We turn a sensor cradle by a round bar handle that stands off from its dial. Design the piece that holds the bar at its distance; there are two per rig, so two a year. From the dial's face, the bar's axis is 26.6 mm out. The bar is 18 mm in diameter and has two round flats facing the dial, each 10.5 mm across and 7.4 mm from the bar's axis, 54 mm apart. At each one an M4 brass screw runs from the bar, through your piece and the dial, into the cradle. Fingers go between bar and dial. Someone may lean on the bar sideways with 50 N. The sensor nearby is magnetic, so steel is out.

From the dial to the handle's flat there are 26.6 - 7.4 = 19.2 mm, so that is the length. A plain sleeve round the screw does the job: the screw holds everything together and the sleeve takes the squeeze.

The outside is 10 mm, which drops into the 10.5 mm flat with a little play. The bore is 4.5 mm, free on the M4 screw.

A sideways push of 50 N at 26.6 mm is 1.33 N m, or 0.67 N m per sleeve. With these diameters, less the chamfers, the joint stays closed if the screw clamps with about 460 N, which a brass M4 can give.

It is turned from 6061-T6 bar, non-magnetic and light, with both ends faced square so that the handle sits parallel to the dial. The outer edges have 0.3 mm chamfers for the fingers.

The part in CadQuery (millimetres):

```python
"""Handle post."""

import cadquery as cq

FORK_W = 136
CRADLE_PLAY = 0.1
CRADLE_END = FORK_W / 2 - CRADLE_PLAY
DIAL_T = 2
HANDLE_Z = 96.5
HANDLE_FLAT = 7.4
SPACER_D = 10
SPACER_L = HANDLE_Z - HANDLE_FLAT - CRADLE_END - DIAL_T

post = (
    cq.Workplane("XY")
    .circle(SPACER_D / 2)
    .circle(4.5 / 2)
    .extrude(SPACER_L)
    .edges(cq.selectors.RadiusNthSelector(-1))
    .chamfer(0.3)
)

result = post
```
